The operator of a slab lifter steers it by a handle on two parallel arms, 340 mm apart, and each arm needs a seat in one of the lifter's legs. Taking the centre of the seat's front face as datum, the leg (tube 50 x 25 x 3 mm with 5 mm corners, leaning 8.4 degrees) lies from 3.5 to 28.5 mm behind it, with its middle line 3.1 mm outboard; a spigot of 25 mm diameter and 21 mm length enters from the front, an M10 screw from the rear draws it in, and the 3 mm tab of a cross member lies against the rear, 30 mm back. Each seat takes 100 N from the handlebar at a distance of 1,005 mm, besides half the weight of the handle frame and the control box on it (together some 20 kg, centred about 480 mm out with the handlebar extended), outdoors in wet dust; 600 a year.

The spigot would reach only the leg's front wall, and 3 mm of steel can't hold 100 N x 1,005 mm + 98 N x 480 mm = 148 N m. A solid S355 boss right through the leg, welded at both faces, spreads that moment over the leg's whole depth.

The socket is 25 mm wide and 21 mm deep. Over some 20 mm of contact the edge pressure is 6 x 147,500 / (25 x 20²) = 89 MPa, without counting on the screw: a quarter of the 355 MPa at which the boss yields. A floor of 9 mm remains for the screw to pull against, with an 11 mm hole.

Outside, the boss measures 31.9 mm. Set 3 mm off the leg's middle, it reaches 19 mm from it, just inside the flat that ends at 20 mm where the corner begins. It stands 3.5 mm proud in front and 1.5 mm behind, which leaves an edge to weld and keeps the tab off the leg.

It is turned with the socket under size. Both sockets are bored on the welded frame, as the arms must be parallel.

CAD program (CadQuery, mm):

```python
"""Arm boss."""

import cadquery as cq

EDGE = 0.5  # chamfer of turned pieces
BOSS_D = 32
BOSS_L = 30
STUB_SCREW_HOLE = 11
SPIGOT_D = 25
BOSS_SOCKET = 21

arm_boss = (
    cq.Workplane("XY")
    .circle(BOSS_D / 2 - 0.05)
    .extrude(BOSS_L)
    .faces("<Z")
    .workplane()
    .cboreHole(STUB_SCREW_HOLE, SPIGOT_D, BOSS_SOCKET)
    .faces("<Z or >Z")
    .edges()
    .chamfer(EDGE)
)

result = arm_boss
```
